- Tyre for a driven wheel of an indoor robot that turns on the spot, on hard and damp floors.
- 139 mm across the tread; width up to 42 mm.
- Load 294 N; drive torque up to 9 N m; 350 rpm.
- Seat on the hub, from the middle plane: 94 mm across at +15 mm, widening by 1° a side to -15 mm. The tyre slides on from the narrow end.
- Six round lugs stand out of the seat, 60° apart. Their centres lie on 92.5 mm; their radius is 3.7 mm at +15 and 4.2 mm at -15.
- Flanges 105 mm across and 4 mm thick close both sides, outside ±15 mm.
- The hub reaches 85 °C.
- 20,000 a year.

Peak drive is 9 / 0.0695 = 129 N under a load of 294 N, so the floor must give a friction of 0.44. Natural rubber does that on a dry floor; the grooves are there for damp ones.

The hub's 85 °C is too much for an ordinary natural rubber, which hardens and cracks in long use above 70 to 80 °C. The tyre is therefore of a heat-resistant natural rubber, with a low-sulphur cure and antioxidants, good for 90 °C. The order to the moulder names all three, since "natural rubber" alone could bring the ordinary kind.

The rubber is solid and about 22 mm deep. It fills the space between the flanges and reaches over their edges to 37.5 mm wide. Six recesses fit the lugs, so torque does not hang on the bond alone.

The tread is crowned to a 41 mm radius. Contact stays near the middle, and the tyre scrubs less when the robot turns.

It is transfer moulded with four tread segments, each covering three of the twelve pattern pitches. At a segment's end the tread lies at 45° to the pull. Groove walls sloped by 25° and only 1.1 mm deep leave about 0.4 mm of undercut, which rubber gives. Fine ribs, 0.25 mm deep, fill the diamonds between the grooves.

The model, in build123d:

```python
"""Tyre, of heat-resistant natural rubber: low-sulphur cure and antioxidants, good for 90 C."""

import functools
import math
from build123d import *

TYRE_D = 139
TYRE_W = 37.5
CROWN_R = 41
SHOULDER_R = 3.5
PITCHES = 12
LONG_GROOVE = ((17.5, 19.3), (-5.5, 0), (-17.0, -19.3))  # three points of an arc: along the tread, across it
SHORT_GROOVE = ((-1.1, 19.3), (12.3, 0), (18.6, -6.8))
LONG_GROOVE_W = 2.1
SHORT_GROOVE_W = 1.8
GROOVE_DRAFT = 25
GROOVE_DEPTH = 1.1
GROOVE_RUN_OUT = 5  # radius on which the grooves' floor leaves the sidewall
RUN_OUT_FROM = 15.5
DIAMOND_TIP = (4.9, 10.3)  # where a long and a short groove cross
TREAD_BASE = 55.5  # radius at which the diamonds' ribbing is sketched
SIPES = 14
SIPES_AT = 3.7
SIPE_PITCH = 1.1
SIPE_W = 0.5
SIPE_DEPTH = 0.25
SEAM_ANGLE = -11  # where the revolved faces start: between two diamonds
FLANGE_D = 105
FLANGE_Z = 19
FLANGE_T = 4
JOINT_Z = FLANGE_Z - FLANGE_T
SCREWS = 6
SCREW_CIRCLE = 92.5
RING_D = 86
RIM_D = 94  # the tyre's seat, at the mouth
RIM_DRAFT = 1
RIM_ROOT_R = 0.8
LUG_D = 7.4
ROTOR_ANGLE = 7
TREAD_ANGLE = 18
BASE = (Align.CENTER, Align.CENTER, Align.MIN)


def tan(degrees):
    return math.tan(math.radians(degrees))


def outline(corners, plane=Plane.XZ):
    """A closed sketch through (r, z) corners; a third figure rounds that corner."""
    with BuildSketch(plane) as sketch:
        with BuildLine():
            Polyline([c[:2] for c in corners], close=True)
        make_face()
        for c in corners:
            if len(c) > 2:
                fillet(sketch.vertices().sort_by_distance((c[0], c[1], 0))[0], c[2])
    return sketch.sketch


def rim_radius(z):
    return RIM_D / 2 + (JOINT_Z - z) * tan(RIM_DRAFT)


@functools.cache
def lugs(stock=0.0):
    """The shell's six screw lugs, which also key the tyre."""
    with BuildPart() as part:
        with Locations((0, 0, -JOINT_Z)), PolarLocations(SCREW_CIRCLE / 2, SCREWS):
            Cone(LUG_D / 2 + 2 * JOINT_Z * tan(RIM_DRAFT), LUG_D / 2 - stock * tan(RIM_DRAFT), 2 * JOINT_Z + stock, align=BASE)
    return part.part


def crown(depth, width, shoulder):
    """The tyre's section from inside the rim out to depth under the tread."""
    inner, r = RING_D / 2, CROWN_R - depth
    edge = TYRE_D / 2 - depth - r + math.sqrt(r**2 - (width / 2) ** 2)
    with BuildSketch(Plane.XZ) as sketch:
        with BuildLine():
            ThreePointArc((edge, -width / 2), (TYRE_D / 2 - depth, 0), (edge, width / 2))
            Polyline((edge, width / 2), (inner, width / 2), (inner, -width / 2), (edge, -width / 2))
        make_face()
        fillet(sketch.vertices().group_by(Axis.X)[-1], shoulder)
    return sketch.sketch


def on_crown(t, w):
    """The place on the tread at t along a pitch and w across it; past RUN_OUT_FROM it rolls off with the shoulder."""
    r = TYRE_D / 2 - CROWN_R + math.sqrt(CROWN_R**2 - w**2) - max(abs(w) - RUN_OUT_FROM, 0) ** 2 / (2 * SHOULDER_R)
    return math.sqrt(r**2 - t**2), t, w


def groove(points, width, overrun):
    """A groove with drafted walls, lofted along the crown; it overruns the tread and the groove's floor."""
    stations = [k / 16 for k in range(17)]
    path = Edge.make_spline([on_crown(p.X, p.Y) for p in Edge.make_three_point_arc(*points).positions(stations)])
    wall = [(width / 2 + h * tan(GROOVE_DRAFT), h) for h in (-GROOVE_DEPTH - overrun, 2 * GROOVE_DEPTH + overrun)]
    with BuildPart() as part:
        for u in stations:
            at = path @ u
            up = Vector(at.X, at.Y, 0).normalized()
            across = up.cross(path % u)
            with BuildSketch(Plane(at, x_dir=across, z_dir=across.cross(up))):
                Polygon(*wall, *[(-x, h) for x, h in wall[::-1]], align=None)
        loft()
    return part.part


def groove_pitch():
    """The four grooves of one pitch."""
    with BuildPart() as part:
        for k, (points, width, side) in enumerate((*kind, side) for kind in ((SHORT_GROOVE, SHORT_GROOVE_W), (LONG_GROOVE, LONG_GROOVE_W)) for side in (1, -1)):
            add(groove([(t, side * w) for t, w in points], width, 0.3 + 0.15 * k))
    return part.part


def sipe_pitch():
    """The fine ribbing of one diamond."""
    foot, head = LONG_GROOVE[1], SHORT_GROOVE[1]
    with BuildPart() as part:
        with BuildSketch(Plane.YZ.offset(TREAD_BASE)):
            with Locations((SIPES_AT, 0)), GridLocations(SIPE_PITCH, 0, SIPES, 1):
                Rectangle(SIPE_W, TYRE_W)
            Polygon(foot, (DIAMOND_TIP[0], -DIAMOND_TIP[1]), head, DIAMOND_TIP, align=None, mode=Mode.INTERSECT)
        extrude(amount=20, dir=(1, 0, 0))
    return part.part


def tread_pattern(pitch, depth):
    """What a pattern, repeated round the tyre, takes out of the tread down to depth."""
    with BuildPart() as part:
        with PolarLocations(0, PITCHES):
            add(pitch)
        revolve(crown(depth, TYRE_W + 1, GROOVE_RUN_OUT).rotate(Axis.Z, SEAM_ANGLE), Axis.Z, mode=Mode.SUBTRACT)
    return part.part


def tyre_seat():
    """The section of what the tyre lies on: the rim between two flanges."""
    r = FLANGE_D / 2 + 0.05
    return outline([(0, -TYRE_W), (r, -TYRE_W), (r, -JOINT_Z), (rim_radius(-JOINT_Z), -JOINT_Z, RIM_ROOT_R), (rim_radius(JOINT_Z), JOINT_Z), (r, JOINT_Z), (r, TYRE_W), (0, TYRE_W)])


@functools.cache
def make_tyre():
    grooves, sipes = tread_pattern(groove_pitch(), GROOVE_DEPTH), tread_pattern(sipe_pitch(), SIPE_DEPTH)
    with BuildPart() as part:
        revolve(crown(0, TYRE_W, SHOULDER_R).rotate(Axis.Z, SEAM_ANGLE), Axis.Z)
        add(grooves, mode=Mode.SUBTRACT)
        add(sipes, mode=Mode.SUBTRACT)
        revolve(tyre_seat(), Axis.Z, mode=Mode.SUBTRACT)
        add(lugs(), rotation=(0, 0, ROTOR_ANGLE - TREAD_ANGLE), mode=Mode.SUBTRACT)
    return part.part


result = make_tyre()
```
